This part closes the underside of a furnace cabinet and carries the foot of its switchgear plate, about 10 kg with everything on it. Measured from the cabinet's centre, it rests on five 35 mm wide steel cross tubes at 0, ±397.5 and ±812.5 mm along; uprights leave 410 mm across, and the end panels' folds begin 816 mm out. The switchgear plate is held by four 4.8 mm tapping screws at ±100 and ±300 mm along, 77 mm toward the rear. One more such screw holds a cable clip at 500 and 110.5 mm, and an M5 earth stud stands at 440 and 150 mm. Indoor air, 40 a year.

A flat sheet is enough, because the cross tubes leave no free span over 380 mm and the load is about 100 N, held upright by its own plate. I use 1.5 mm S235, which welds to the tubes and is coated with them. The earth stud's thread and a seat 12 mm across round its foot, on top, are masked from the coating, so that the earth lug lies on bare steel.

At 1620 × 408 mm it drops between the uprights with 1 mm to spare on each side. It laps 15 mm onto each end tube and stops 6 mm short of the panels' folds.

The laser cuts all the holes with the outline: five of 3.8 mm, in which the tapping screws form their own threads, and one of 5 mm for a pressed-in earth stud. None lies over a cross tube, so the screws' points run free. There are no folds; the frame gives the stiffness.

CAD program (FreeCAD, mm):

```python
"""Floor."""

import FreeCAD as App
import Part
from FreeCAD import Vector

SKIN = 1.5
EARTH_STUD = 5
CORNER_R = 3  # on cut plates
BOX_VENT = 3.8  # pilot for a 4.8 tapping screw; the weld vents in the frame's tubes have the same size
FLOOR_L = 1620
FLOOR_W = 408
FLOOR_EARTH = (440, 150)
MOUNT_SCREW_Y = 77
MOUNT_FEET = (-300, -100, 100, 300)
CLIP_SCREW = 14.5
SUPPLY_CLIP = (500, 125)


def drill(shape, spots, d, depth):
    """Round holes at spots of the XY plane, reaching depth to both sides of it."""
    return shape.cut([Part.makeCylinder(d / 2, 2 * depth, Vector(x, y, -depth)) for x, y in spots])


floor = Part.makeBox(FLOOR_L, FLOOR_W, SKIN, Vector(-FLOOR_L / 2, -FLOOR_W / 2, 0))
floor = floor.makeFillet(CORNER_R, [e for e in floor.Edges if e.BoundBox.ZLength > SKIN / 2])
floor = drill(floor, [*[(x, MOUNT_SCREW_Y) for x in MOUNT_FEET], (SUPPLY_CLIP[0], SUPPLY_CLIP[1] - CLIP_SCREW)], BOX_VENT, SKIN)
floor = drill(floor, [FLOOR_EARTH], EARTH_STUD, SKIN)

result = floor
Part.show(result)
```
